Solvent boils at 55 °C in the sump of our degreaser, and what heat its walls lose is missing for making vapour. This part insulates the front wall between a leg and the end of the sump. The room is at 25 °C.

Datum: the leg's inner side, and the sump's floor.

- The field to be covered is 275 mm wide and 300 mm high. The wall is flat steel.
- A cleaning port sticks out of it, 160 mm from the leg and 85 mm up. Its neck is a tube of 104 mm.
- On the neck sits a flange of 156 mm, whose rear face is 20 mm from the wall. It is welded on before your part is fitted, and does not come off.
- Above the field there are 220 mm of free height. A cable tray is welded across there before your part is fitted, 15 to 125 mm above the field and 30 mm in front of the wall. Past the end of the sump the wall runs on clear for 315 mm.

Some solvent may drip from the port when it is opened for cleaning. We make 20 machines a year, with one of these in each.

The flange decides the shape. It is wider than the neck, so a sheet with a round hole could never get behind it. I cut a slot of 107 mm from the lower edge up to the port's centre, and close it with a half circle. The sheet goes in past the end of the sump, up behind the cable tray and across over the neck, for which it must stand 137 mm higher than in its place. It is then lowered behind the flange and straddles the neck with 1.5 mm of play all round.

Closed-cell foam takes up no solvent drips in its core, and is soft enough to handle in the narrow gap. It is laser cut, which needs no tool for 20 a year, and glued to the wall.

Outside, it fills the field of 275 x 300 mm. A thickness of 10 mm leaves another 10 mm behind the flange to slide it in. With 0.036 W/mK that lets through 30 K x 0.036 / 0.010 = 108 W/m² at most, or 7.5 W on the 0.069 m² that remain beside the slot.

CAD program (build123d, mm):

```python
"""Sump front lagging.

x runs from the tank's middle and y up from the room's floor: the leg's inner side lies at x = -295, the sump's floor at y = 250.
The wall's face is z = 0.
"""

from build123d import *

TUBE_WALL = 2
LEG = 30
TANK_L = 800
SUMP_L = 380
SUMP_Z = 250
WEIR_Z = 550
WEIR_W = TANK_L - 2 * SUMP_L
TANK_LEG_X = 310
CLEANOUT = (-135, 335)
CLEANOUT_BORE = 100
CLEANOUT_NECK_D = CLEANOUT_BORE + 2 * TUBE_WALL
SUMP_LAG = 10
LAG_PLAY = 3


def rod(d, z0, z1, places=((0, 0),), plane=Plane.XY, mode=Mode.ADD):
    """Round bosses from z0 to z1 over the plane."""
    with BuildSketch(plane.offset(z0), mode=Mode.PRIVATE) as section:
        with Locations(*places):
            Circle(d / 2)
    extrude(section.sketch, z1 - z0, mode=mode)


def bore(d, z0, z1, places=((0, 0),), plane=Plane.XY):
    rod(d, z0, z1, places, plane, Mode.SUBTRACT)


def block(length, width, z0, z1, places=((0, 0),), radius=0, plane=Plane.XY, mode=Mode.ADD):
    """Rectangular pads from z0 to z1 over the plane."""
    with BuildSketch(plane.offset(z0), mode=Mode.PRIVATE) as section:
        with Locations(*places):
            RectangleRounded(length, width, radius) if radius else Rectangle(length, width)
    extrude(section.sketch, z1 - z0, mode=mode)


def pocket(length, width, z0, z1, places=((0, 0),), radius=0, plane=Plane.XY):
    block(length, width, z0, z1, places, radius, plane, Mode.SUBTRACT)


def sump_sheet(left, right):
    block(right - left, WEIR_Z - SUMP_Z, 0, SUMP_LAG, [((left + right) / 2, (WEIR_Z + SUMP_Z) / 2)])


with BuildPart() as sheet:
    sump_sheet(LEG / 2 - TANK_LEG_X, -WEIR_W / 2)
    bore(CLEANOUT_NECK_D + LAG_PLAY, 0, SUMP_LAG, [CLEANOUT])
    pocket(CLEANOUT_NECK_D + LAG_PLAY, 2 * (CLEANOUT[1] - SUMP_Z), 0, SUMP_LAG, [(CLEANOUT[0], SUMP_Z)])

result = sheet.part
```
